When a lamp drawer is shut, this plate closes its opening in a lamp box's 1.5 mm front panel, flush with it, and when it is locked it holds the drawer in. From the lamp's axis, looking at the front: a light-guide socket with a 26 mm spigot and 42 mm flange sits on the axis with M3 screws at x ±16.5, clamping the plate to the drawer behind; the drawer's load that must pass the opening is 58 mm wide and reaches from 30.3 below to 26.5 above; an M4 thread for the lock waits at (14,-38.5) in an earthed aluminium block, whose face is level with the panel's inner face. The box runs on mains, and the plate gets its earth from this block. Room ends 36 mm to the left, 40 to the right, 44 above and 46 below. Users handle it warm; 20 are made yearly.

Flush with a 1.5 mm panel means the same sheet, so it is 1.52 mm steel DC01, cut by laser and painted, except on the back of the lock's tab. It stays flat, with no bend to get wrong.

The opening must pass a load 58 mm wide. A plate of 60 mm with a 1 mm gap all round makes it 62, which leaves 2 mm on each side as the drawer comes out. It is 72 mm high, from 32 below the axis to 40 above, with 7 mm corners.

The lock's thread lies lower than the plate needs to go. Instead of a taller plate I add a tab 10 mm wide, which reaches down to 43.5 mm. Its hole is 5.5 mm for the M4 screw, so the plate can settle in its window before the screw is tight. The tab's back is masked from the paint, since the screw clamps it on the block there, and that earths the plate.

The spigot's hole is 26.3 mm, and two 3.4 mm holes take the socket's screws. Those screws clamp socket, plate and drawer together, so the plate needs no fastening of its own.

The model, in build123d:

```python
"""Drawer front. Its origin is on the lamp's axis, in the plate's outer face, and z points out of the box.
LAMP_Z, DRAWER_Z and LOCK_Z are heights over the table."""

from build123d import *

CLEARANCE = {2: 2.4, 3: 3.4, 4: 4.5, 8: 9}
SHEET_T = 1.52
LAMP_Z = 72
DRAWER_W = 60
DRAWER_H = 72
DRAWER_R = 7
DRAWER_Z = 76
LOCK_X, LOCK_Z, LOCK_TAB, LOCK_HOLE = 14, 33.5, 10, 5.5  # a tab under the plate, screwed to the earthed block behind it
SOCKET_SCREW_X = 16.5
SOCKET_SPIGOT_D = 26
SOCKET_HOLE = SOCKET_SPIGOT_D + 0.3
DOWN = (Align.CENTER, Align.CENTER, Align.MAX)
SIDES = (-1, 1)


def hole(d, depth, lead=0):
    Cylinder(d / 2, depth, align=DOWN, mode=Mode.SUBTRACT)
    if lead:
        Cone(d / 2, d / 2 + lead, lead, align=DOWN, mode=Mode.SUBTRACT)


def rounded(outline):
    """A face from corners given as (x, y, radius)."""
    with BuildSketch(mode=Mode.PRIVATE) as plan:
        Polygon(*[(x, y) for x, y, r in outline], align=None)
        for x, y, r in outline:
            if r:
                fillet(plan.vertices().sort_by_distance((x, y, 0))[0], r)
    return plan.sketch


def drawer_outline(gap=0):
    """The drawer's plate with its tab, from the lamp's axis, as (x, y, radius); with a gap, its window."""
    side, top, bottom = DRAWER_W / 2 + gap, DRAWER_Z + DRAWER_H / 2 + gap - LAMP_Z, DRAWER_Z - DRAWER_H / 2 - gap - LAMP_Z
    tab, tip = LOCK_TAB / 2 + gap, LOCK_Z - LOCK_TAB / 2 - gap - LAMP_Z
    corner, root, end = DRAWER_R + gap, 1.5 - gap, 4 + gap
    return [(-side, bottom, corner), (LOCK_X - tab, bottom, root), (LOCK_X - tab, tip, end), (LOCK_X + tab, tip, end), (LOCK_X + tab, bottom, root), (side, bottom, corner), (side, top, corner), (-side, top, corner)]


def socket_holes(depth, screw):
    hole(SOCKET_HOLE, depth)
    with Locations(*[(side * SOCKET_SCREW_X, 0) for side in SIDES]):
        hole(screw, depth)


with BuildPart() as front:
    with BuildSketch():
        add(rounded(drawer_outline()))
        with Locations((LOCK_X, LOCK_Z - LAMP_Z)):
            Circle(LOCK_HOLE / 2, mode=Mode.SUBTRACT)
    extrude(amount=-SHEET_T)
    socket_holes(SHEET_T, CLEARANCE[3])

result = front.part
```
